Rear half of a toy robot's left arm. Datum: shoulder axis, arm hanging; x outward, y up, joint plane z = 0.

- Shoulder barrel: 23.6 mm outside, 19.6 mm inside. Its slot, 5 mm deep behind the joint, lets a neck 9.6 mm wide, leaving 35° below level, swing from 4° to 56°.
- A lever's sleeve, 10.3 mm across, drives the arm through a 10 × 1.5 mm O-ring at z = 0, squeezed 0.3 mm, which slips when a child moves the arm.
- The front half brings spigots of 4.4 and 4.5 mm, 1.2 mm high, with pilots for 2.3 mm screws at (19, -20.5) and (20.5, -38.5), and a 2.4 mm dowel at (13.3, -9.3).
- Claws start at (27.5, -48), pointing down and 33° inward. Root 6 × 14.4 mm; ears 8.4 × 4.8 × 1.3 mm.
- Pull: 90 N, 43.6 mm from the axis.
- 200,000 a year.

The pull settles the shoulder. When the arm meets the end of its slot, 90 N acts about 33 mm beyond the barrel's wall and gives 2,950 N mm. The stem is 9.6 mm wide and, with the front half, 9.4 mm deep. Less its 3 mm core slot, that is a section modulus of 141 mm³ and 21 MPa, about half of what ABS bears.

The stem ends in an 18.4 mm hub inside the barrel. Its bore clears the sleeve, and half of the O-ring's groove, 12.7 mm across, is sunk in the joint face, so the ring is laid in before the arm closes.

Outside is a 1.8 mm shell of cone, upper arm and hand, with half a thumb. It is moulded in white ABS and opens straight to the rear. The screws go down 5 mm wells in the back, so the front stays clean. A pocket in the hand takes half of the claws' root and ears and traps them.

The part in build123d (millimetres):

```python
"""Left arm back."""

import math
from collections import namedtuple
from functools import cache
from build123d import *

LIMB = 1.8
THIN = 1.5
DRAFT = 0.7
RELIEF = 0.4
Screw = namedtuple("Screw", "d pilot boss clear well tube")
SMALL = Screw(2.3, 1.85, 4.6, 2.6, 5, 7.2)
WELL_FLOOR = 1.6
SPIGOT, CLOSE_PLAY = 1.2, 0.12  # each screw boss of the front half stands this far into the back half, with this play; the upper one has twice the play
SLEEVE_D = 10.3
RING_CORD = 1.5
RING_SQUEEZE = 0.3
GLAND_WIDTH = 1.9
GLAND_D = SLEEVE_D + 2 * (RING_CORD - RING_SQUEEZE)
BARREL_RADIUS = 11.8
CONE = [(4, 3), (11, 5.2), (17, 1.8), (22, -5), (22, -12), (15, -17.5), (8, -14.5), (2, -6)]
UPPER_ARM = [(20.3, -4.5), (26.8, -8.3), (31.3, -15.5), (33, -23.5), (31.6, -29.6), (23, -32.8), (12, -33), (6.8, -27.8), (4.4, -20), (6, -13.5), (13, -8)]
HAND = [(22, -25.5), (29.5, -29), (32.8, -38), (33.2, -47), (32, -53.6), (27, -55.2), (21, -53.8), (17.8, -50.2), (13.8, -48.2), (11.2, -43.5), (12, -37), (15, -29.5)]
ARM_PARTS = [(CONE, (13, -7), 8.8, 2.3), (UPPER_ARM, (19, -20.5), 13, 2.2), (HAND, (23, -41.5), 11.3, 2.7)]
THUMB_ROOT, THUMB_TIP, THUMB_D = (15.2, -43.5), (9.8, -54), 5.6
CONE_RING = 13.4
ARM_STRIPE = [(23.6, -10.6), (27, -14.5), (29.4, -20), (30.2, -26)]
HAND_BADGE = [(30.2, -37.5), (34.5, -35.5), (34.5, -45), (30.6, -43)]
CLAW_ROOT, CLAW_ANGLE, CLAW_LENGTH, CLAW_PITCH, CLAW_D = (27.5, -48), 33, 17.5, 8.4, 6
ARM_SCREWS = [(19, -20.5), (20.5, -38.5)]
STEM_ANGLE, STEM_WIDTH, STEM_CORE, HUB_HALF, HUB_D = -35, 9.6, 3, 4.8, 18.4
ARM_DOWEL, ARM_DOWEL_D = 16.2, 2.5  # from the shoulder; it keeps the halves of the hub in line


def polar(at, radius, angle):
    return at[0] + radius * math.cos(math.radians(angle)), at[1] + radius * math.sin(math.radians(angle))


def bearing(a, b):
    return math.degrees(math.atan2(b[1] - a[1], b[0] - a[0]))


def box(x0, x1, y0, y1):
    return [(x0, y0), (x1, y0), (x1, y1), (x0, y1)]


def anticlockwise(points):
    area = sum(a[0] * b[1] - a[1] * b[0] for a, b in zip(points, points[1:] + points[:1]))
    return points if area > 0 else points[:1] + points[:0:-1]


def spline(points, z=0):
    return Wire([Edge.make_spline([(x, y, z) for x, y in anticlockwise(points)], periodic=True)])


def inset(points, by):
    """The points of a smooth outline, moved inward."""
    points = anticlockwise(points)
    edge = spline(points).edge()
    ways = [edge.tangent_at(Vector(p)) for p in points]
    return [(x - by * way.Y, y + by * way.X) for (x, y), way in zip(points, ways)]


def stroke(line, width):
    """The outline of a band along a line."""
    sides = []
    for k, point in enumerate(line):
        before, after = bearing(line[max(k - 1, 0)], line[max(k, 1)]), bearing(line[min(k, len(line) - 2)], line[min(k + 1, len(line) - 1)])
        bend = ((after - before + 180) % 360 - 180) / 2
        sides.append([polar(point, width / 2 / math.cos(math.radians(bend)), before + bend + turn) for turn in (90, -90)])
    return [s[0] for s in sides] + [s[1] for s in sides[::-1]]


def smooth(line, count=14):
    """A line with its corners eased into a curve."""
    edge = Edge.make_spline([Vector(p) for p in line])
    return [tuple(edge.position_at(k / count))[:2] for k in range(count + 1)]


def slab(points, z0, z1, draft=DRAFT, radius=0):
    """A polygon at z0, drawn to z1 and narrowing by the draft."""
    points = anticlockwise(points)
    wire = Wire.make_polygon([(x, y, z0) for x, y in (points if z1 > z0 else points[::-1])])
    face = Face(wire.fillet_2d(radius, wire.vertices()) if radius else wire)
    return Solid.extrude_taper(face, (0, 0, z1 - z0), draft) if draft else Solid.extrude(face, (0, 0, z1 - z0))


def rib(points, tip, root, radius=0):
    """A wall with this outline at its tip, growing toward its root."""
    grow = abs(root - tip) * math.tan(math.radians(DRAFT))
    points = anticlockwise(points)
    wide = stroke([points[-1], *points, points[0]], 2 * grow)[::-1][1:len(points) + 1]
    return slab(wide, root, tip, radius=radius and radius + grow)


def peg(at, d, z0, z1, draft=DRAFT):
    """A round of diameter d at z0, narrowing toward z1."""
    length, plane = abs(z1 - z0), Plane((*at, z0), x_dir=(1, 0, 0), z_dir=(0, 0, z1 - z0))
    return Solid.make_cone(d / 2, d / 2 - length * math.tan(math.radians(draft)), length, plane) if draft else Solid.make_cylinder(d / 2, length, plane)


def boss(at, d, tip, root, draft=DRAFT):
    return peg(at, d, tip, root, -draft)


def turned(profile, at=(0, 0)):
    """A body of revolution about z from (radius, z) corners; a list is a curve through its points, or a spherical cap to its one point."""
    edges, here = [], profile[0]
    for step in profile[1:] + profile[:1]:
        points = [(r, 0, z) for r, z in [here, *(step if isinstance(step, list) else [step])]]
        if len(points) == 3:
            edges.append(Edge.make_spline(points))
        elif isinstance(step, list):
            (_, _, pole), (r, _, z) = sorted(points)
            chord = math.hypot(r, pole - z)
            edges.append(Edge.make_bezier(points[0], (chord ** 2 / (2 * r), 0, pole), points[1], weights=[1, r / chord, 1]))
        else:
            edges.append(Edge.make_line(*points))
        here = points[-1][::2]
    return Solid.revolve(Face(Wire(edges)), 360, Axis.Z).translate(Vector(at))


def beyond(z, side):
    """All that lies on one side of a height."""
    return slab(box(-200, 200, -200, 200), z, z + side * 200, 0)


def pillow(outline, apex, height, full, wall=0, side=1):
    """A dome on a smooth outline, lofted through shrinking copies of it. full: 2 is an ellipse in section, 3 is fuller. With wall: that much further in."""
    outline, height = inset(outline, wall), height - wall
    size = sum(math.dist(p, apex) for p in outline) / len(outline)
    rises = [math.sin(k * math.pi / 1200) ** (2 / full) for k in range(600)]
    profile = [((1 - r ** full) ** (1 / full) * (1 - 0.03 * r * height / size), r * height) for r in rises]
    profile = [p for p in profile if p[0] > 0.08]
    run = [0]
    for a, b in zip(profile, profile[1:]):
        run.append(run[-1] + math.hypot((b[0] - a[0]) * size, b[1] - a[1]))
    rows = [profile[min(range(len(run)), key=lambda i: abs(run[i] - run[-1] * k / 13))] for k in range(14)]
    return Solid.make_loft([spline([(apex[0] + (x - apex[0]) * f, apex[1] + (y - apex[1]) * f) for x, y in outline], side * z) for f, z in rows])


def fused(*solids):
    return solids[0].fuse(*solids[1:]) if len(solids) > 1 else solids[0]


def slot(a, b, width, z0, z1, draft=0):
    """A round-ended bar or slot with its end centres at a and b."""
    way, r = bearing(a, b), width / 2
    p, tip, q, s, tail, t = (Vector(*polar(c, r, way + turn), z0) for c, turn in ((b, -90), (b, 0), (b, 90), (a, 90), (a, 180), (a, 270)))
    face = Face(Wire([Edge.make_three_point_arc(p, tip, q), Edge.make_line(q, s), Edge.make_three_point_arc(s, tail, t), Edge.make_line(t, p)]))
    return Solid.extrude_taper(face if z1 > z0 else -face, (0, 0, z1 - z0), draft) if draft else Solid.extrude(face, (0, 0, z1 - z0))


def bore(at, d, z0, z1, lead=0.3, draft=0):
    """A hole from its mouth at z0, with a lead-in."""
    way, end = math.copysign(lead, z1 - z0), d / 2 - abs(z1 - z0) * math.tan(math.radians(draft))
    return turned([(0, z0), (d / 2 + lead, z0), (d / 2, z0 + way), (end, z1), (0, z1)], at)


def pilot(at, screw, z0, z1, lead=0.3):
    """The cored hole that a tapping screw forms its thread in."""
    return bore(at, screw.pilot + 0.05, z0, z1, lead, 0.55)


def dowel(at, d, root, tip, draft=0.5, lead=0.3):
    """A pin of diameter d at its chamfered tip."""
    way, grow = math.copysign(lead, tip - root), abs(tip - root) * math.tan(math.radians(draft))
    return turned([(0, root), (d / 2 + grow, root), (d / 2, tip - way), (d / 2 - lead, tip), (0, tip)], at)


def well(at, screw, joint, outside):
    """The well that a screw goes down, and its clearance hole through the floor at the joint."""
    floor = joint + math.copysign(WELL_FLOOR, outside - joint)
    return boss(at, screw.well, floor, outside).fuse(peg(at, screw.clear, floor, 2 * joint - floor, 0))


def spigot(at):
    """The end of a screw boss, which stands across the seam at z = 0."""
    return dowel(at, SMALL.boss - CLOSE_PLAY, 0, -SPIGOT)


def spigot_seat(at, z=0):
    return bore(at, SMALL.boss, z, z - SPIGOT)


def reach(body, at):
    """How far from z = 0 a body's surface lies, over a point."""
    return max((point.Z for point, _ in body.find_intersection_points(Axis((*at, 0), (0, 0, 1)))), key=abs)


ALONG_X = Plane.YZ.location  # stands a shape's z along x: its x and y become y and z
HANDS = (1, -1)


@cache
def arm_part(k, side, wall=0):
    return pillow(*ARM_PARTS[k], wall, side)


@cache
def arm_body(side, wall=0):
    """Half of an arm: shoulder cone, upper arm and hand. The cone is hollowed to ride round the barrel."""
    return fused(*(arm_part(k, side, wall) for k in range(3))) - peg((0, 0), 2 * (BARREL_RADIUS + 0.3 + wall), 0, side * 20, -DRAFT)


def thumb(side):
    length, r = math.dist(THUMB_ROOT, THUMB_TIP), THUMB_D / 2
    spike = turned([(0, 0), (r, 0), [(0.8 * r, 0.55 * length), (0.8, length - 0.6)], [(0, length)]])
    return (Pos(THUMB_ROOT) * Rot(0, 0, bearing(THUMB_ROOT, THUMB_TIP)) * ALONG_X * spike) & beyond(0, side)


CLAW_PLACE = Pos(CLAW_ROOT) * Rot(0, 0, -90 - CLAW_ANGLE) * ALONG_X


def claw_seat(side):
    """The pocket in a hand that takes the claws' root and its two ears."""
    ends = (0, -CLAW_PITCH / 2), (0, CLAW_PITCH / 2)
    root = slab([(-CLAW_D / 2 - 0.2, 0), (CLAW_D / 2 + 0.2, 0), (CLAW_D / 2 + 0.1, ends[side > 0][1]), (-CLAW_D / 2 - 0.1, ends[side > 0][1])], -1, CLAW_LENGTH, 0)
    pocket = fused(root, peg(ends[side > 0], CLAW_D + 0.2, -1, CLAW_LENGTH, 0), slab(box(-CLAW_D / 2 - 1.4, CLAW_D / 2 + 1.4, 0, side * 2.6), -1, 1.4, 0))
    return CLAW_PLACE * (pocket - Rot(side * DRAFT, 0, 0) * beyond(-0.12, -1))


def stem_pocket(side):
    return slot(*(polar((0, 0), r, STEM_ANGLE) for r in (HUB_D / 2 + 1.1, BARREL_RADIUS + 0.2)), STEM_CORE, 0, side * (HUB_HALF - THIN), DRAFT)


def arm_wells():
    return [well(at, SMALL, -SPIGOT, -15) for at in ARM_SCREWS]


def arm_half(side):
    claw_way, pin = -90 - CLAW_ANGLE, polar((0, 0), ARM_DOWEL, STEM_ANGLE)
    keeper = rib(stroke([polar(CLAW_ROOT, -1.3, claw_way), polar(CLAW_ROOT, 2.6, claw_way)], CLAW_D + 8), 0, side * 12)
    bosses = [boss(at, SMALL.boss if side > 0 else SMALL.tube, 0, side * 15) for at in ARM_SCREWS] + [boss(pin, 2 * ARM_DOWEL_D, 0, side * 15)]
    webs = [Rot(0, 0, STEM_ANGLE) * rib(box(BARREL_RADIUS - 1, BARREL_RADIUS + 8, way * (STEM_WIDTH / 2 - 1.2), way * (STEM_WIDTH / 2 + 0.1)), 0, side * 13) for way in HANDS]  # they tie the stem to the shell
    with BuildPart() as half:
        add([arm_body(side), thumb(side)])
        add(arm_body(side, LIMB).cut(keeper, *bosses, *webs), mode=Mode.SUBTRACT)
        add([peg((0, 0), HUB_D, 0, side * HUB_HALF), slab(stroke([polar((0, 0), r, STEM_ANGLE) for r in (6, BARREL_RADIUS + 1)], STEM_WIDTH), 0, side * (HUB_HALF - 0.1))])  # hub and stem
        add([stem_pocket(side), claw_seat(side), peg((0, 0), SLEEVE_D + 0.42, 0, side * HUB_HALF)], mode=Mode.SUBTRACT)
        add(bore((0, 0), GLAND_D, 0, side * GLAND_WIDTH / 2, 0.2), mode=Mode.SUBTRACT)
        if side > 0:
            add([spigot(ARM_SCREWS[1]), dowel(ARM_SCREWS[0], SMALL.boss - 2 * CLOSE_PLAY, 0, -SPIGOT), dowel(pin, ARM_DOWEL_D - CLOSE_PLAY, 0, -ARM_DOWEL_D)])  # the middle one has more play
            add([pilot(at, SMALL, -SPIGOT, reach(arm_part(k + 1, 1, LIMB), at) - 0.3) for k, at in enumerate(ARM_SCREWS)], mode=Mode.SUBTRACT)
        else:
            add([*arm_wells(), *(spigot_seat(at) for at in ARM_SCREWS), bore(pin, ARM_DOWEL_D, 0, -6, draft=0.55)], mode=Mode.SUBTRACT)
        add((peg((0, 0), 2 * CONE_RING + 0.7, side * 2, side * 15, 0) - peg((0, 0), 2 * CONE_RING - 0.7, side * 2, side * 15, 0)).cut(arm_part(0, side, RELIEF), arm_part(1, side, -RELIEF)), mode=Mode.SUBTRACT)
        add(slab(stroke(smooth(ARM_STRIPE, 5), 1.7), side * 2, side * 15, 0) - arm_part(1, side, RELIEF), mode=Mode.SUBTRACT)
        add((slab(HAND_BADGE, 0, side * 12, 0) & arm_part(2, side, -RELIEF)) - arm_part(2, side, THIN / 2))
    return half.part


@cache
def make_left_arm_back():
    return arm_half(-1)


result = make_left_arm_back()
```
